We need the lid over the electronics on top of a spraying drone's hub. It keeps rain, sun and spray off them and comes off for service.

Datum: the hub's flat top rim, heights upward, nose toward +y. Taken 28 mm below the rim, the hub's outline has six flats 70 mm wide, 163 mm from the centre, one over each arm at every 60 degrees from +x. Flats 60 mm wide lie at 168 mm at nose and tail. The other four gaps dip to points at 148 mm. The hub's walls lean in by 1 degree toward the rim. Round each arm sits a screw cap, 54 mm across its ribs, that starts 165.7 mm from the centre and reaches up to 1 mm below the rim. Camera and tail lamp, on the walls at nose and tail, end 6 mm below it.

A strip of closed-cell foam 3 mm wide and 2 mm thick lies on the rim, flush with its edge, and should be squeezed to 1.4 mm. Six posts with M3 threads stand 153 mm from the centre, one over each arm, with their tops at +6 mm.

The flight controller, 40 x 54 mm, stands in the middle up to +18 mm; leads loop over it to +28 mm. 2,000 a year.

The lid lives in sunlight and must look good for years, so I mould it in coloured ASA, 2 mm thick. ASA keeps its colour outdoors without paint.

Its screw bosses land on the six posts, so the posts set the height and the foam can't be crushed: the sealing rib stops 1.4 mm above the rim. A land solid out to the wall would be nearly 4 mm thick behind a 2 mm skin, and would leave a sink line round the brim. The rib is only 1 mm wide, half the skin, because it joins the wall at a slant: there the plastic grows from 2.2 to 2.6 mm. Outside the rib a skirt hangs 4 mm below the rim, about 0.5 mm clear of the hub and 0.6 mm clear of the arms' caps, so that most of the water running down drips off before it meets the foam. So narrow a gap can draw some water up, above all spray with a wetting agent, and the foam has to keep that out.

The screw floors are 3 mm thick, at the bottom of tapered wells that open upward. The holes are 3.8 mm for M3 screws. That gives 0.4 mm a side over a 306 mm screw circle. When both warm by 40 degrees, the lid grows about 0.3 mm more at each screw than the glass-filled nylon hub; the rest is for errors of the jig and the posts. A sealing washer covers the gap.

A spine rises to 52 mm in the middle and leaves 32 mm over the controller for plugs and leads. Raised cheeks flank it. The holes are drilled in a jig after moulding.

The spine's two end faces are 3.5 mm high outside and 2.6 mm inside. Upright, they would scrape along the mould as the lid comes out, so they have 1 degree of draft on both sides.

CAD program (build123d, mm):

```python
"""Canopy. Heights run from the arm axes: the hub's rim, from which the brief measures, lies at z = 28."""

import math
from build123d import *

ARMS = range(1, 7)
ARM_STEP = 60
DRAFT = 1
HUB_FACE, HUB_FACE_HALF, HUB_NOTCH, HUB_NOSE, HUB_NOSE_HALF = 163, 35, 148, 168, 30
HUB_TOP = 28
CANOPY_SCREW_R, CANOPY_POST, CANOPY_SEAT = 153, 34, 37
GASKET_T = 1.4
CANOPY_WALL, CANOPY_HEM, CANOPY_HOLE = 2, 24, 3.8
DOME_PLAN = ((132, 38), (102, 90), (52, 146))  # one quarter
DOME_ROWS = ((33, 1), (49, 0.88), (62, 0.68), (70, 0.4))  # height, share of the plan
CHEEK_PLAN, CHEEK_RISE = ((30, -56), (117, 26), (117, -42), (92, -68), (74, -116), (30, -116)), 2.5
SPINE_ROWS = ((0, 58, 80), (52, 54, 76), (104, 43, 64), (154, 28, 43))  # y, half width, crown


def sin(angle):
    return math.sin(math.radians(angle))


def cos(angle):
    return math.cos(math.radians(angle))


def tan(angle):
    return math.tan(math.radians(angle))


def turn(points, angle, about=(0, 0)):
    """Plane points turned about the origin, then set down at about."""
    return [(about[0] + x * cos(angle) - y * sin(angle), about[1] + x * sin(angle) + y * cos(angle)) for x, y in points]


def polar(radius, angle):
    return radius * cos(angle), radius * sin(angle)


def rect(x0, x1, y0, y1):
    return [(x0, y0), (x1, y0), (x1, y1), (x0, y1)]


def both_sides(half):
    """A closed outline from its half at +y."""
    return [*half, *((x, -y) for x, y in reversed(half) if y)]


def inset(points, by):
    """A polygon with every side moved inward."""
    corners = [Vector(*p) for p in points]
    sides = [(b - a).normalized() for a, b in zip(corners, corners[1:] + corners[:1])]
    sense = math.copysign(1, sum(a.cross(b).Z for a, b in zip(corners, corners[1:] + corners[:1])))
    normals = [Vector(-s.Y, s.X) * sense for s in sides]
    moved = [c + (normals[k - 1] + normals[k]) * (by / (1 + normals[k - 1].dot(normals[k]))) for k, c in enumerate(corners)]
    return [(p.X, p.Y) for p in moved]


def sketch(points, z=0, radius=0, plane=Plane.XY):
    """A polygon with rounded corners, z above a plane."""
    face = Face(Wire.make_polygon([(x, y, z) for x, y in points]))
    return plane * (face.fillet_2d(radius, face.vertices()) if radius else face)


def skin(sections):
    """A ruled loft whose flat sides are true planes."""
    sides = Solid.make_loft([s.outer_wire() for s in sections], True).faces()
    flat = lambda side: Face(Wire.make_polygon([side.position_at(u, v) for u, v in rect(0, 1, 0, 1)]))
    return Solid(Shell([flat(s) if s.geom_type == GeomType.BSPLINE and s.is_planar else s for s in sides]))


def prism(points, z0, z1, draft=0, radius=0, plane=Plane.XY):
    """An extrusion that narrows by its draft from z0 to z1."""
    if not draft:
        return Solid.extrude(sketch(points, z0, radius, plane), plane.z_dir * (z1 - z0))
    lean = abs(z1 - z0) * tan(draft)
    return skin([sketch(points, z0, radius, plane), sketch(inset(points, lean), z1, radius and radius - lean, plane)])


def peg(d, z0, z1, at=(0, 0), draft=0, plane=Plane.XY):
    """A round extrusion that narrows by its draft from z0 to z1."""
    foot = Plane(plane.from_local_coords((*at, z0)), plane.x_dir, plane.z_dir * math.copysign(1, z1 - z0))
    length = abs(z1 - z0)
    return Solid.make_cone(d / 2, d / 2 - length * tan(draft), length, foot) if draft else Solid.make_cylinder(d / 2, length, foot)


def bosses(d, z0, z1, places=((0, 0),), draft=0, plane=Plane.XY):
    add([peg(d, z0, z1, at, draft, plane) for at in places])


def holes(d, z0, z1, places=((0, 0),), draft=0, plane=Plane.XY):
    add([peg(d, z0, z1, at, draft, plane) for at in places], mode=Mode.SUBTRACT)


SIDES = (1, -1)


def mirrored(points):
    """Points beside one arm, as they lie beside the next."""
    return turn([(x, -y) for x, y in reversed(points)], ARM_STEP)


def bay_edge(n, less=0):
    """The hub's outline from arm n to the middle of the bay that follows it."""
    middle = turn([(HUB_NOSE - less, -HUB_NOSE_HALF), (HUB_NOSE - less, 0)] if n % 3 == 1 else [(HUB_NOTCH - less, 0)], ARM_STEP / 2)
    return [(HUB_FACE - less, HUB_FACE_HALF - less / 3), *middle]


HUB_PLAN = [p for n in ARMS for p in turn(bay_edge(n)[:2] + mirrored(bay_edge(n)[:-1]), ARM_STEP * n)]
CANOPY_SCREWS = [polar(CANOPY_SCREW_R, ARM_STEP * n) for n in ARMS]


def canopy_form(less):
    """The canopy's brim, dome, raised cheeks and spine, less a wall."""
    if less:
        rows = ((CANOPY_HEM - 1, less - 2.1), (HUB_TOP + GASKET_T, less - 1.9), (35.5, 4))
    else:
        rows = ((CANOPY_HEM, -2.1), (31, -1.8), (37.5, 3))
    quarter = [*DOME_PLAN, *((-x, y) for x, y in reversed(DOME_PLAN))]
    plan = both_sides(quarter)
    spine = []
    for y, half, crown in [*((-y, w, z) for y, w, z in SPINE_ROWS[:0:-1]), *SPINE_ROWS]:
        end = y / SPINE_ROWS[-1][0] * (abs(y) == SPINE_ROWS[-1][0])  # 1 or -1 at the end faces, which lean inward by their draft
        y -= less * end
        top, foot, half = crown - less * (1 + (y / 250) ** 2), 32 - less, half - less / 2
        flare = half + (top - 4 - foot) * 0.8
        point = lambda x, z: (x, y - end * (z - foot) * tan(DRAFT), z)
        eaves = [point(half, top - 4), point(flare, foot), point(-flare, foot), point(-half, top - 4)]
        spine.append(Face(Wire([*Wire.make_polygon(eaves, close=False).edges(), Edge.make_three_point_arc(eaves[-1], point(0, top), eaves[0])])))
    with BuildPart() as form:
        add(skin([*(sketch(inset(HUB_PLAN, by), z) for z, by in rows), sketch([(0.6 * x, 0.6 * y) for x, y in HUB_PLAN], 49 - less)]))
        dome = loft([sketch(inset([(share * x, share * y) for x, y in plan], less * share * 0.6), z - less * 0.9, 24 * share) for z, share in DOME_ROWS])
        for s in SIDES:
            add((Pos(0, 0, CHEEK_RISE) * dome.solid()) & prism(inset([(s * x, y) for x, y in CHEEK_PLAN], less), 38, 76, 12, 12))
        loft(spine)
    return form.part


pierced = True

with BuildPart() as canopy:
    add(canopy_form(0))
    add(canopy_form(CANOPY_WALL), mode=Mode.SUBTRACT)
    seat = HUB_TOP + GASKET_T
    add(prism(inset(HUB_PLAN, 1.8), seat, 34.5, -DRAFT) - prism(inset(HUB_PLAN, 2.8), seat, 36, DRAFT))  # rib that presses the gasket; its top ends within the wall
    bosses(11.5, CANOPY_POST, CANOPY_SEAT + 2, CANOPY_SCREWS, -DRAFT)
    holes(8, CANOPY_SEAT, CANOPY_SEAT + 8, CANOPY_SCREWS, -5)
    if pierced:
        holes(CANOPY_HOLE, CANOPY_POST, CANOPY_SEAT, CANOPY_SCREWS)

result = canopy.part
```
